The squeegee of a floor scrubber needs a bar that holds its two blades and forms the suction chamber between them. Heights are from the floor, in mm.

The blades are rubber, 3 thick, 41 apart between their middles. Each has a bead 6 wide from z 19.5 to 23.3, must slide out to the left and be held there by one M4 thumb screw from above. Side plates 470 apart limit the length, and the blades should use nearly all of it.

The bar rocks 1.1° each way about a fore-and-aft axis at mid-length, z 26.75, inside a channel 52.6 wide. It hangs there on two 4 mm shoulder screws with M3 threads 5 long. The channel's roof is at z 34.5, and a 6 mm foam ring, 49 outside and 37 inside, seals a 29 suction bore at the centre. Rubber seals 4 thick, glued in flush with the bar's ends, shut the chamber there down to the floor. The blades press on the floor with 35 N in all. Water, detergent and ozone are present. 2,000 a year.

Everything but a few holes is the same along the whole length, so this is an extrusion in 6063-T6, sawn to 466 mm, drilled, tapped and powder coated. That leaves 2 mm at each side plate.

The section is 52 mm wide and runs from z 17 to 30. Two T-slots open downward, with a 3.4 mm neck and a 6.4 mm head, which gives the rubber 0.2 mm of play on each flank, or about 0.13 mm under some 0.07 mm of powder coat, so that it slides. Between them is the suction chamber, 30 mm wide, under a 4 mm web.

Above each slot there is 6.5 mm of solid metal. The M3 threads for the rocking screws go into its middle, 6.5 mm deep from the outer faces, and the thumb screws' M4 threads pass down through it to the beads, 18 mm from the left end. The top at z 30 squeezes the foam ring from 6 to 4.5 mm, which leaves it soft enough to follow the rocking.

The model, in build123d:

```python
"""Carrier."""

from build123d import *

SIDES = (-1, 1)
CUT = Mode.SUBTRACT
FAR = 400  # past the robot on every side
SQUEEGEE_Y = -145
ROCKER_Z = 26.75


def rod(d, a, b, d_end=None):
    """A round from a to b; with d_end, a cone."""
    run = Vector(b) - Vector(a)
    start = Plane(a, z_dir=run)
    return Solid.make_cone(d / 2, d_end / 2, run.length, start) if d_end else Solid.make_cylinder(d / 2, run.length, start)


def rounded(points):
    """A face through corners (u, v) or (u, v, radius)."""
    face = Face(Wire.make_polygon([p[:2] for p in points]))
    for p in points:
        if len(p) > 2:
            face = face.fillet_2d(p[2], [face.vertices().sort_by_distance((*p[:2], 0))[0]])
    return face if face.normal_at().Z > 0 else -face


def across(face, x0=-FAR, x1=FAR):
    """A side outline (y, z), drawn through from x0 to x1."""
    return Solid.extrude(Plane.YZ.offset(x0) * face, (x1 - x0, 0, 0))


X = Vector(1, 0, 0)
Y = Vector(0, 1, 0)
FAN = (-100, -38)
CUFFS = [(0, SQUEEGEE_Y), FAN]
CARRIER, CARRIER_Z, CARRIER_ROOM, CARRIER_WEB = (466, 52), (17, 30), 30, 4  # as long as the head's side plates allow
BLADE_Y, BLADE_T, BEAD, BEAD_Z, BLADE_PLAY = 20.5, 3, 6, (19.5, 23.5), 0.2  # each blade hangs by its bead in a T-slot, and slides out to the left
BLADE_LOCKS = [(-215, SQUEEGEE_Y + s * BLADE_Y) for s in SIDES]
PORT_BORE = 29
ROCKER_TAP = 6.5
ROCKER_DRILL = 8


def mirrored(half):
    """An outline from its right half."""
    return half + [(-p[0], *p[1:]) for p in half[::-1]]


def t_slot(side):
    """One flank of a blade's slot, from the carrier's underside up."""
    neck, head = (BLADE_Y + side * (w / 2 + BLADE_PLAY) for w in (BLADE_T, BEAD))
    return [(neck, CARRIER_Z[0], 0.5), (neck, BEAD_Z[0], 0.4), (head, BEAD_Z[0], 0.4), (head, BEAD_Z[1], 0.4)]


CARRIER_SECTION = mirrored([(CARRIER_ROOM / 2, CARRIER_Z[1] - CARRIER_WEB, 0.5), (CARRIER_ROOM / 2, CARRIER_Z[0], 0.5), *t_slot(-1), *t_slot(1)[::-1], (CARRIER[1] / 2, CARRIER_Z[0], 0.5), (CARRIER[1] / 2, CARRIER_Z[1], 1)])
ROCKERS = [Plane((0, SQUEEGEE_Y + s * CARRIER[1] / 2, ROCKER_Z), X, Y * s) for s in SIDES]

with BuildPart() as carrier:
    add(across(Pos(SQUEEGEE_Y, 0) * rounded(CARRIER_SECTION), -CARRIER[0] / 2, CARRIER[0] / 2))
    add([rod(d, (x, y, CARRIER_Z[1]), (x, y, BEAD_Z[1] - 1)) for d, spots in ((PORT_BORE, CUFFS[:1]), (4, BLADE_LOCKS)) for x, y in spots], mode=CUT)
    add([rod(d, p.origin, p.offset(-depth).origin) for p in ROCKERS for d, depth in ((3, ROCKER_TAP), (2.5, ROCKER_DRILL))], mode=CUT)

result = carrier.part
```
